Each motor pod of the drone carries a position light, and this is its window. It closes a round hole, 34.2 mm across, in the pod's plastic end cover. The hole is 3.5 mm deep from the cover's inner face to the top of a raised rim outside.

Behind it, a board with LEDs lies 7.9 mm inside the cover's inner face. The board's two screw posts stand on that face, and their nearest sides are 21.3 mm from the hole's axis. Rain must not get in, and the window must take knocks and not drop out in flight. The pod is out in sun, frost and spray. 8,000 a year.

Clear polycarbonate lets the light through and takes knocks that would crack acrylic. It must be a UV-stabilised grade, as the plain one yellows and grows brittle in the sun. The lens goes in from the inside, so it can't drop out. A flange 39 mm across and 1.5 mm thick lies against the cover's inner face and gives a glued ledge more than 2 mm wide all round, which keeps the rain out. It stays 1.8 mm clear of the posts.

The plug is 34 mm across, which leaves 0.1 mm all round in the hole. It stands 4 mm above the flange, so its edge ends 0.5 mm proud of the rim. The window itself is 2 mm thick, hollowed from behind, which keeps the section round the middle even enough to mould without sinks. A low dome 14 mm across and 1.4 mm high sits in the middle. There the plastic is 3.4 mm thick and cools last, so a shallow sink may show; the light still gets through.

The flange leaves more than 6 mm to the board for the LEDs. All faces open along the axis, so the mould needs no slides.

CAD program (OpenSCAD, mm):

```openscad
// Lamp lens.

$fn = 96;

lens_d = 34;
lens_eye = [14, 1.4];  // diameter, height

r = lens_d / 2;
face = 3.4;

// A dome's half profile, with a root that sinks into the face below it.
module eye_profile(d, high, root = 1, steps = 24) {
    dome_r = (pow(d / 2, 2) + pow(high, 2)) / (2 * high);
    half_angle = asin(d / 2 / dome_r);
    polygon(concat(
        [[0, face - root], [d / 2, face - root]],
        [for (i = [steps:-1:0])
            let (a = half_angle * i / steps)
            [dome_r * sin(a), face + high - dome_r * (1 - cos(a))]]
    ));
}

module lamp_lens() {
    rotate_extrude() {
        polygon([
            [r - 2, -1.5], [r + 2.5, -1.5], [r + 2.45, 0], [r, 0],
            [r - 0.1, 3.2], [r - 1, 4], [r - 3, 4], [r - 3.5, face],
            [0, face], [0, 1.4], [r - 2.3, 1.4]
        ]);
        eye_profile(lens_eye[0], lens_eye[1]);  // the eye in its middle
    }
}

lamp_lens();
```
